The base carries every other piece of a 16 A, 250 V C20 cord plug and takes a C19 nose in a recess 29 x 21 mm (0 to +0.5), 22 mm deep. From the mouth's centre (y inward, z up) it holds three 2 mm blades with a 0.15 mm barb on each edge at y=24, which bites against a pull towards the mouth, shoulders at y=26 and 8 mm tails ending at y=36: earth at z=4, root 12 mm wide, tail at x=0; poles at z=-4, roots from x=3.5 to 13.5 each side, tails at x=±9.5. It also takes a cover seated at z=0, roofed at z=10.4, with a 2.9 mm screw at y=46 whose seat's underside is z=9; two 3 x 12 clamp screws at x=±8.5, y=61; and a 14.5 mm guard neck at y=68.3 to 70.5. Blades bear 60 N both ways at 70 °C, terminals 0.8 N·m, and the gripped jacket (up to 10 mm) 60 N; 200,000 a year, V-0.

Shroud, blade wall and tray are one moulding, so the blades stay held when the cover is off. PA6-GF30 V0 stays stiff at 70 °C and takes thread-forming screws. The mould parts at z=0, and one slide forms the recess and slots.

The blade wall is 6 mm deep. Its slots are 0.08 mm tight on the flats and step in at 4 mm, where the shoulders bear. Coring from the mouth leaves sleeves 1.3 mm thick along the flats and 2 mm at the ends, so no thick mass sinks.

Two 1.5 mm barriers rise to 0.2 mm below the roof and run 4 mm past the tails, to keep stray strands apart. Sills under the tails take the screwdriver's push. The central boss rises to z=9 to meet the cover. All three screw bosses are 6.4 mm at the foot, with cored 2.5 mm pilots. Between the clamp bosses, two saddle ribs are hollowed to a 5 mm radius for the jacket.

CAD program (CadQuery, mm):

```python
"""Base."""

import cadquery as cq
from math import radians, tan

RECESS_W, RECESS_H, RECESS_R = 29.1, 21.1, 2.5
RECESS_DEPTH = 22
BLADE_W, BLADE_T, BLADE_PITCH, EARTH_OFFSET = 6, 2, 13, 8
SHROUD_W, SHROUD_H, SHROUD_L, MOUTH_R = 33.8, 25.8, 24, 0.7
SEAM_START, SEAM_W, SEAM_PROUD = 1.2, 0.3, 0.1
BODY_W, BODY_H, LENGTH, CORNER_R, REAR_R = 32.8, 24.8, 70.5, 4, 2
COLLAR_Y = 46
COLLAR_H = 2.1
WELL_DEPTH = 3.5
WALL, RIB, ROOT_R, PLAY, DRAFT, RIB_DRAFT = 2, 1.3, 0.5, 0.2, 1, 0.5
LIP_T = 0.85
LIP_H = 2
LIP_START = 27
LIP_GAP = 18.5
BOSS_D, PILOT_D, CLEAR_D, PILOT_FLOOR, PILOT_TOP = 6.4, 2.5, 3.4, 1.4, 1.5
BLADE_WALL, SQUEEZE, LEAD_IN = 6, 0.08, 0.3
CORINGS = [(0, 25, 17.5), (-7, 28, 6)]  # z, width and height of the hollows that keep this wall even
TAIL_W = 8
SHOULDER_Y = 4
EARTH_SHOULDER_W = 12
TERMINAL_X = 9.5
LINE_Y = 32.1
BARRIER_T, BARRIER_END, SILL_Y = 1.5, 40, 35.3
CORD_D = 10
CLAMP_Y = 61
CLAMP_PITCH = 17
CLAMP_L = 25
CLAMP_W = 10
GRIP_PITCH = 3.2
OPENING_D = 14.2
SLOPE = tan(radians(DRAFT))
ROOM_W, ROOM_H, ROOM_END = BODY_W - 2 * WALL, BODY_H / 2 - WALL, LENGTH - WALL
WALL_BACK, WELL_Z = RECESS_DEPTH + BLADE_WALL, BODY_H / 2 + COLLAR_H - WELL_DEPTH
BOSS_TOP = WELL_Z - WALL
EARTH_Z, LINE_Z = EARTH_OFFSET / 2, -EARTH_OFFSET / 2
EARTH_SEAT, LINE_SEAT = EARTH_Z - BLADE_T / 2, LINE_Z - BLADE_T / 2
POLE_HOLE = (TERMINAL_X - BLADE_PITCH / 2, LINE_Y - RECESS_DEPTH)
EDGE = BLADE_W / 2
OUTER = TAIL_W / 2 + POLE_HOLE[0]
ROOT_SLOTS = [(0, EARTH_Z, EARTH_SHOULDER_W), *[(side * (BLADE_PITCH + OUTER - EDGE) / 2, LINE_Z, OUTER + EDGE) for side in (-1, 1)]]
TAIL_SLOTS = [(0, EARTH_Z, TAIL_W), *[(side * TERMINAL_X, LINE_Z, TAIL_W) for side in (-1, 1)]]
EYES = [(-CLAMP_PITCH / 2, CLAMP_Y), (CLAMP_PITCH / 2, CLAMP_Y)]
OVER = ((0, 0, 0), (0, 1, 0), 180)


def half(width, front, back, height, corner_r, rear_r=0, below=0):
    """A drafted block on the joint plane with its long edges rounded; it may run on below that plane."""
    grow = below * SLOPE
    block = (
        cq.Workplane("XY", origin=(0, (front + back) / 2, -below))
        .rect(width + 2 * grow, back - front + 2 * grow)
        .extrude(height + below, taper=DRAFT)
        .faces(">Z").edges("<X or >X").fillet(corner_r)
    )
    if rear_r:
        block = block.faces(">Y").edges(">Z").fillet(rear_r)
    return block


def shroud():
    return (
        half(SHROUD_W, -WALL, SHROUD_L, SHROUD_H / 2, CORNER_R)
        .mirror("XY", union=True)
        .intersect(cq.Workplane("XY").box(2 * SHROUD_W, 2 * SHROUD_L, 2 * SHROUD_H, centered=(True, False, True)))
    )


def body():
    return half(BODY_W, RECESS_DEPTH, LENGTH, BODY_H / 2, CORNER_R, REAR_R)


def room(front):
    return half(ROOM_W, front, ROOM_END, ROOM_H, CORNER_R - WALL, ROOT_R, below=ROOM_H)


def facing_back(x, y, z):
    """A workplane across the plug that looks towards the cord."""
    return cq.Workplane(cq.Plane((x, y, z), (-1, 0, 0), (0, 1, 0)))


def rounded(width, height, radius):
    return cq.Sketch().rect(width, height).vertices().fillet(radius)


def slots(places, depth, grow=0, taper=0):
    """Slots (x, z, width) for the three blades, tight on their flats and edges."""
    cuts = cq.Workplane("XY")
    for x, z, width in places:
        cuts = cuts.add(
            facing_back(x, RECESS_DEPTH, z)
            .rect(width - SQUEEZE / 2 + 2 * grow, BLADE_T - SQUEEZE + 2 * grow)
            .extrude(depth, taper=taper)
        )
    return cuts.combine()


def recess():
    """The C20 recess and the three stepped slots through the blade wall."""
    grow = RECESS_DEPTH * tan(radians(RIB_DRAFT))
    hollow = (
        facing_back(0, 0, 0)
        .placeSketch(rounded(RECESS_W + 2 * grow, RECESS_H + 2 * grow, RECESS_R + grow))
        .extrude(RECESS_DEPTH, taper=RIB_DRAFT)
    )
    # The wall is cored out round a sleeve for each blade, whose ends are a full wall thick behind the barbs
    coring_1, coring_2 = [
        facing_back(0, RECESS_DEPTH, z)
        .placeSketch(rounded(width, height, CORNER_R - WALL))
        .extrude(BLADE_WALL - WALL, taper=DRAFT)
        for z, width, height in CORINGS
    ]
    coring = coring_1.union(coring_2)
    for x, z, width in ROOT_SLOTS:
        coring = coring.cut(
            facing_back(x, RECESS_DEPTH, z)
            .placeSketch(rounded(width + 2 * WALL, BLADE_T + 2 * RIB, RIB))
            .extrude(BLADE_WALL - WALL, taper=-DRAFT)
        )
    # Each slot has a lead-in, and a step on which the blade's shoulder bears when it is plugged in
    return (
        hollow.union(coring)
        .union(slots(ROOT_SLOTS, LEAD_IN, grow=LEAD_IN, taper=45))
        .union(slots(ROOT_SLOTS, SHOULDER_Y))
        .union(slots(TAIL_SLOTS, BLADE_WALL + PLAY))
    )


def lip():
    """The stepped rim, with a gap for the guard."""
    return (
        cq.Workplane("XY", origin=(0, LIP_START, 0))
        .box(ROOM_W + 2 * LIP_T, ROOM_END + LIP_T - LIP_START, LIP_H, centered=(True, False, False))
        .edges("|Z and >Y").fillet(LIP_T)
        .cut(cq.Workplane("XY", origin=(0, ROOM_END, 0)).box(LIP_GAP, 2 * WALL, LIP_H, centered=(True, True, False)))
    )


def floor(y=0):
    return cq.Workplane("XY", origin=(0, y, -ROOM_H))


def roots(x, front, back):
    """Selects the edges on the floor within x of the middle, between front and back."""
    return cq.selectors.BoxSelector((-x, front, -ROOM_H - 0.1), (x, back, -ROOM_H + 0.1))


def pocket_walls(pitch, top):
    return (
        floor((LIP_START + BARRIER_END) / 2)
        .pushPoints([(-pitch / 2, 0), (pitch / 2, 0)])
        .slot2D(BARRIER_END - LIP_START, BARRIER_T, 90)
        .extrude(ROOM_H + top, taper=RIB_DRAFT)
    )


def sill(width, top):
    """A rib across a pocket that bears a tail under the screwdriver; the tail rides up its chamfer."""
    return (
        floor(SILL_Y)
        .rect(width, BARRIER_T)
        .extrude(ROOM_H + top, taper=RIB_DRAFT)
        .faces(">Z").edges("<Y").chamfer(LEAD_IN)
    )


def core(x, y, diameter, top, bottom):
    """A drafted core pin that narrows downwards."""
    depth = top - bottom
    tip = diameter / 2 - depth * tan(radians(RIB_DRAFT))
    return cq.Workplane(obj=cq.Solid.makeCone(diameter / 2, tip, depth, cq.Vector(x, y, top), cq.Vector(0, 0, -1)))


base = shroud().union(body().rotate(*OVER))
# The fine seam along both sides of the shroud
base = base.union(
    cq.Workplane("XY", origin=(0, SEAM_START, 0))
    .box(SHROUD_W + 2 * SEAM_PROUD, SHROUD_L - SEAM_START - PLAY, SEAM_W, centered=(True, False, True))
)
# The blade wall and the lip stand inside the cover's rim
base = (
    base.union(half(ROOM_W - 2 * PLAY, RECESS_DEPTH, WALL_BACK + WALL, ROOM_H - PLAY, CORNER_R - WALL))
    .union(lip())
    .cut(room(WALL_BACK).rotate(*OVER))
)
# Two barriers up to the roof and two cheeks wall in the three terminals and their strands
base = (
    base.union(pocket_walls(TERMINAL_X, ROOM_H - PLAY))
    .edges(roots(TERMINAL_X, LINE_Y, BARRIER_END + BARRIER_T)).fillet(ROOT_R)
    .union(pocket_walls(3 * TERMINAL_X, LIP_H))
    .union(sill(3 * TERMINAL_X, LINE_SEAT))
    .union(sill(TERMINAL_X, EARTH_SEAT))
)
# The cover screw's boss rises past the earth core, which is laid beside it; a spine ties it to the sill
base = (
    base.union(floor(COLLAR_Y).circle(BOSS_D / 2).extrude(ROOM_H + BOSS_TOP, taper=RIB_DRAFT))
    .edges(roots(1, COLLAR_Y - 1, COLLAR_Y + 1)).fillet(ROOT_R)
    .union(floor((SILL_Y + COLLAR_Y) / 2).rect(RIB, COLLAR_Y - SILL_Y).extrude(ROOM_H, taper=RIB_DRAFT))
)
# The clamp's bosses, tied to the side walls, and two saddle ribs between them
base = (
    base.union(floor().pushPoints(EYES).circle(BOSS_D / 2).extrude(ROOM_H, taper=RIB_DRAFT))
    .edges(roots(TERMINAL_X, CLAMP_Y - 1, CLAMP_Y + 1)).fillet(ROOT_R)
    .union(
        floor(CLAMP_Y)
        .pushPoints([(0, -GRIP_PITCH / 2), (0, GRIP_PITCH / 2)])
        .rect(CLAMP_PITCH, RIB)
        .extrude(ROOM_H, taper=RIB_DRAFT)
    )
    .union(
        floor(CLAMP_Y)
        .pushPoints([(-CLAMP_L / 2, 0), (CLAMP_L / 2, 0)])
        .rect(ROOM_W + RIB - CLAMP_L, RIB)
        .extrude(ROOM_H, taper=RIB_DRAFT)
    )
    .cut(cq.Workplane("XZ", origin=(0, CLAMP_Y, 0)).circle(CORD_D / 2).extrude(CLAMP_W / 2, both=True))
)
# Cored pilot holes for the thread-forming screws; the cover screw's is stepped
for top, places in ((0, EYES), (PILOT_TOP, [(0, COLLAR_Y)])):
    for x, y in places:
        base = base.cut(core(x, y, PILOT_D, top, PILOT_FLOOR - BODY_H / 2))
base = base.cut(core(0, COLLAR_Y, CLEAR_D, BOSS_TOP, PILOT_TOP))
# Half of the guard's opening
base = base.cut(
    cq.Workplane("XZ", origin=(0, ROOM_END + WALL / 2, 0)).circle(OPENING_D / 2).extrude(WALL, both=True)
)
base = base.cut(recess()).edges("<Y").fillet(MOUTH_R)

result = base
```
